This shaft carries 800 N·m at up to 1,100 rpm between the two joints of an off-road drive axle, 20,000 a year, and may be no thicker than 22 mm where the wheel joint's mouth meets it at the full 46°, 31 to 34 mm from that joint's centre. Measured from the inner joint's ball plane, it drives two races with 25 × 23 × 1 splined bores, one from −10 to 14 mm and one from 584 to 605 mm; each has a 45° chamfer, 26.6 mm across, on the face toward the other. A DIN 471 25 × 1.2 snap ring holds the first race, a 1.4 mm wire clip centred at 605.4 mm, which must close into a 23 mm bore, holds the second, and rubber boots with 25 mm bores and sealing beads 2 mm wide and 0.8 mm high sit at 115 and 496.5 mm.

Torque sets the shank. At 22 mm, 800 N·m gives 16 × 800,000/(π × 22³) = 383 MPa, which suits 42CrMo4, induction hardened. The bar is sawn, hobbed and turned between centres, so each end has a centre hole.

The spline roots are 22.6 mm across, slightly more than the shank, which offsets a little of the teeth's notch effect. Behind each race stands a 26 mm collar whose cone seats in the race's chamfer. The teeth run through the collar and fade out on a 10 mm taper, which gives the hob its exit without a sharp step.

The snap ring and clip grooves lie at the outer faces of the races, past the length that carries the torque. The clip's groove is 20.1 mm at its floor, so the 1.4 mm wire closes to 22.9 mm and passes the 23 mm bore. The boot seats are raised to 25 mm; their bead grooves go down to 23.4 mm and leave the shank untouched.

The model, in CadQuery:

```python
"""Bar."""

import cadquery as cq
from math import acos, cos, pi, radians, sin, sqrt, tan

CENTRES = 591  # from the plunging balls to the fixed balls
LEAD_IN_R = 13.3  # the chamfer of a race's spline; it gathers the bar clip, closes it, and seats on the bar's collar
MODULE, FLANK, SHIFT = 1, 20, 0.8
BAR_TEETH = 23
CENTRE_HOLE = 3  # depth, at each shaft end
FIXED_RACE_Z = (-14, 10)
HUB_FACE_Z = 7
PLUNGE_RACE_Z = (-10, 14)
CUP_MOUTH = 33  # from the plunging balls
BAR_CLIP, BAR_GROOVE_R = (1.4, 11.5, 40), 10.05
CLIP_GROOVE_W = 1.5
RAMP_ANGLE = 18  # of the bar clip's seat, from the fixed race's back face
NOSE_STEP = 0.3  # the teeth are so much lower where a clip is pushed over them
BAR_R = 11
BAR_Z = (-15, CENTRES + 18)
STOP_R, STOP_L, TAPER_L = 13, 3, 10  # a collar behind each race; the teeth run through it and out on its taper
SNAP_GROOVE_R = 11.95
SNAP_GROOVE_W = 1.3
END_PLAY = 0.1  # between plunging race and snap ring groove
SEAT_R, SEAT_L = 12.5, 15  # raised boot seats
CUP_BAND_Z, BELL_BAND_Z = -8, 3
INNER_BOOT_L, OUTER_BOOT_L = 90, 91.5  # from band to band
BEAD_W, BEAD_H = 2, 0.8


def tip_r(teeth):
    return MODULE * (teeth / 2 + SHIFT + 0.1)


def root_r(teeth):
    return MODULE * (teeth / 2 + SHIFT - 1)


def polar(r, angle):
    return r * cos(angle), r * sin(angle)


def bead(r, z):
    """The groove of a boot seat, and the bead that lies in it."""
    floor, rim = BEAD_W / 2, BEAD_W / 2 + 1.5 * BEAD_H
    return [(r, z - rim), (r - BEAD_H, z - floor), (r - BEAD_H, z + floor), (r, z + rim)]


def revolved(contour):
    return cq.Workplane("XZ").polyline(contour).close().revolve(360, (0, 0), (0, 1))


def groove(r0, r1, z, width):
    return cq.Workplane("XY", origin=(0, 0, z - width / 2)).circle(r1).circle(r0).extrude(width)


def spline_outline(teeth, inner_r, outer_r):
    """Involute teeth between two radii, with a gap on +X."""
    pitch_r = MODULE * teeth / 2
    base_r = pitch_r * cos(radians(FLANK))
    curve = sqrt(((inner_r + outer_r) / 2) ** 2 - base_r**2)
    thickness = MODULE * (pi / 2 + 2 * SHIFT * tan(radians(FLANK)))
    involute = lambda r: tan(acos(base_r / r)) - acos(base_r / r)
    half = lambda r: thickness / (2 * pitch_r) + involute(pitch_r) - involute(r)
    corners = [(inner_r, -1, inner_r), (outer_r, -1, curve), (outer_r, 1, outer_r), (inner_r, 1, curve)]
    return [(*polar(r, pi * (2 * k + 1) / teeth + side * half(r)), arc) for k in range(teeth) for r, side, arc in corners]


def shaft_spline(teeth):
    return spline_outline(teeth, root_r(teeth), tip_r(teeth) + 0.7)


def spline_gaps(teeth, z0, z1):
    """A ring around the shaft that fills the gaps between its teeth."""
    outline = shaft_spline(teeth)
    ring = cq.Workplane("XY", origin=(0, 0, z0)).circle(STOP_R + 1).moveTo(*outline[0][:2])
    for x, y, arc in outline[1:] + outline[:1]:
        ring = ring.radiusArc((x, y), -arc)
    return ring.close().extrude(z1 - z0)


def centred_end(z, way):
    """An end face with its centre hole, from the axis outward."""
    return [(0, z + way * CENTRE_HOLE), (CENTRE_HOLE * tan(radians(30)), z)]


END_R = tip_r(BAR_TEETH)
RACE_ROOT_R = END_R + 0.2


def nose(r, tip, clip_z, way):
    """A splined end, from its face to the groove of its clip."""
    return [(r - 1.5, tip), (r - NOSE_STEP, tip + way * (1.5 - NOSE_STEP)), (r - NOSE_STEP, clip_z - way * NOSE_STEP), (r, clip_z)]


RAMP_SLOPE = tan(radians(RAMP_ANGLE))


def boot_seat(z):
    return [(BAR_R, z - SEAT_L / 2 - 2.5), (SEAT_R, z - SEAT_L / 2), *bead(SEAT_R, z), (SEAT_R, z + SEAT_L / 2), (BAR_R, z + SEAT_L / 2 + 2.5)]


def collar(face, way):
    """From the spline to the shank. A race whose hub ends at face seats on the collar with its chamfer."""
    top = face - way * (LEAD_IN_R - STOP_R)
    return [(END_R, top - way * (STOP_R - END_R)), (STOP_R, top), (STOP_R, top + way * STOP_L), (BAR_R, top + way * (STOP_L + TAPER_L))]


INNER_SEAT_Z, OUTER_SEAT_Z = CUP_MOUTH + CUP_BAND_Z + INNER_BOOT_L, CENTRES - BELL_BAND_Z - OUTER_BOOT_L
INNER_COLLAR, OUTER_COLLAR = collar(PLUNGE_RACE_Z[1], 1), collar(CENTRES - HUB_FACE_Z, -1)
BAR_SPLINES = (BAR_Z[0], INNER_COLLAR[-1][1]), (OUTER_COLLAR[-1][1], BAR_Z[1])
SNAP_Z = PLUNGE_RACE_Z[0] - END_PLAY - SNAP_GROOVE_W / 2
BAR_CLIP_Z = CENTRES - FIXED_RACE_Z[0] - (RACE_ROOT_R - BAR_CLIP[1]) * RAMP_SLOPE + BAR_CLIP[0] / 2 / cos(radians(RAMP_ANGLE))
BAR_INNER_END = [(END_R - 1.5, BAR_Z[0]), (END_R, BAR_Z[0] + 1.5), *INNER_COLLAR, *boot_seat(INNER_SEAT_Z)]
BAR_OUTER_END = [*nose(END_R, BAR_Z[1], BAR_CLIP_Z, -1), *OUTER_COLLAR, *boot_seat(OUTER_SEAT_Z)[::-1]]

bar = (
    revolved([*centred_end(BAR_Z[0], 1), *BAR_INNER_END, *BAR_OUTER_END[::-1], *centred_end(BAR_Z[1], -1)[::-1]])
    .cut(groove(SNAP_GROOVE_R, STOP_R, SNAP_Z, SNAP_GROOVE_W))
    .cut(groove(BAR_GROOVE_R, STOP_R, BAR_CLIP_Z, CLIP_GROOVE_W))
)
for ends in BAR_SPLINES:
    bar = bar.cut(spline_gaps(BAR_TEETH, *ends))

result = bar
```
